- Mixes a drive jet with drawn air in a vacuum ejector, and slows the stream. Datum: inlet face, z along the stream.
- A nozzle with a 10.03 mm pilot, 4 mm long, is pressed into the inlet. Its tip is 4.4 mm across and ends at z 12; its throat is 1.95 mm, passing 240 L/min at 6.5 bar.
- Housing: 14 mm bore, ending at z 22.5. Drawn air arrives from one side through an 8 mm hole centred on z 7.5, and must be sealed from the open end. Blow-off air comes in opposite, through a 5 mm hole, and must cross the piece to the 8 mm hole.
- A 2 mm plate on the housing's face keeps the piece in. Its holes are 12.5 mm with a flat 5.25 mm from the axis, on the side of the suction hole.
- A silencer with M12 x 1 thread, 24 mm deep, starts at z 36.
- Wanted: about 170 L/min of suction, and a vacuum of 90% or more at 6.5 bar.
- 400 needed each year.

Everything lies on one axis, so this is a turned piece in 6061-T6, with one flat and one cross hole milled afterwards.

Air enters through a 7 mm hole drilled right across. A 12 mm waist from z 4 to 12 lets it reach the far opening too. Blow-off air crosses by the same hole and waist. A cone leads the drawn air from the 10 mm bore into the 5.8 mm throat, which has nearly nine times the area of the nozzle's. The throat runs straight for 22.5 mm, about four diameters, to mix the two streams. It then opens to 8 mm over 20 mm, 3 degrees a side. These proportions still need a test of flow and vacuum.

An O-ring at z 17 seals the suction from the open end. The shoulder at z 22.3 leaves 0.2 mm of play behind the plate. The tail's flat, 5 mm from the axis, turns the cross hole toward the suction and stops the piece turning as the silencer goes on. It leaves 1 mm of wall at the outlet.

The part in FreeCAD (millimetres):

```python
"""Diffuser."""

import FreeCAD as App
import Part
from FreeCAD import Vector

M12_FINE = (12, 1, 11)
LEAD = 0.5  # lead-in at seats and pilots
CARTRIDGE_D = 14
SLIDE_PLAY = 0.06
RING_DEPTH = 1.15
RING_GROOVE = 2
MIXER_BORE, MIXER_DEPTH, ENTRY_L, THROAT_D, EXIT_D, CONE_L = 10, 11.5, 6, 5.8, 8, 20
DIFFUSER_SEAT = 22.3
DIFFUSER_L = 60
DIFFUSER_RING_Z = 17
DIFFUSER_FLAT = 5
SUCTION_WAIST_D, SUCTION_WAIST, SUCTION_WINDOW = 12, (4, 12), 7


def turned(*points):
    """The half section (r, z) of a round piece."""
    corners = [Vector(r, 0, z) for r, z in points]
    return Part.Face(Part.makePolygon(corners + corners[:1]))


land, waist, root, tail = (CARTRIDGE_D - SLIDE_PLAY) / 2, SUCTION_WAIST_D / 2, CARTRIDGE_D / 2 - RING_DEPTH, M12_FINE[0] / 2
section = turned(
    (0, 0), (land - LEAD, 0), (land, LEAD), (land, SUCTION_WAIST[0]), (waist, SUCTION_WAIST[0]), (waist, SUCTION_WAIST[1]), (land, SUCTION_WAIST[1]),
    (land, DIFFUSER_RING_Z - RING_GROOVE / 2), (root, DIFFUSER_RING_Z - RING_GROOVE / 2), (root, DIFFUSER_RING_Z + RING_GROOVE / 2), (land, DIFFUSER_RING_Z + RING_GROOVE / 2),
    (land, DIFFUSER_SEAT), (tail, DIFFUSER_SEAT), (tail, DIFFUSER_L - 2 * LEAD), (tail - 2 * LEAD, DIFFUSER_L), (0, DIFFUSER_L))
diffuser = section.revolve(Vector(0, 0, 0), Vector(0, 0, 1), 360)

diffuser = diffuser.cut(Part.makeCylinder(MIXER_BORE / 2, MIXER_DEPTH, Vector(0, 0, MIXER_DEPTH), Vector(0, 0, -1)))
diffuser = diffuser.cut(Part.makeCylinder(THROAT_D / 2, DIFFUSER_L))

# the drawn air is led smoothly into the throat
diffuser = diffuser.cut(Part.makeCone(MIXER_BORE / 2, THROAT_D / 2, ENTRY_L, Vector(0, 0, MIXER_DEPTH)))
diffuser = diffuser.cut(Part.makeCone(THROAT_D / 2, EXIT_D / 2, CONE_L, Vector(0, 0, DIFFUSER_L - CONE_L)))

window = Part.makeCylinder(SUCTION_WINDOW / 2, CARTRIDGE_D, Vector(-CARTRIDGE_D / 2, 0, sum(SUCTION_WAIST) / 2), Vector(1, 0, 0))
diffuser = diffuser.cut(window)

# the flat turns the window to the suction hole, and holds against the silencer
flat = Part.makeBox(CARTRIDGE_D, CARTRIDGE_D, DIFFUSER_L, Vector(DIFFUSER_FLAT, -CARTRIDGE_D / 2, DIFFUSER_SEAT))
diffuser = diffuser.cut(flat)

result = diffuser.removeSplitter()
Part.show(result)
```
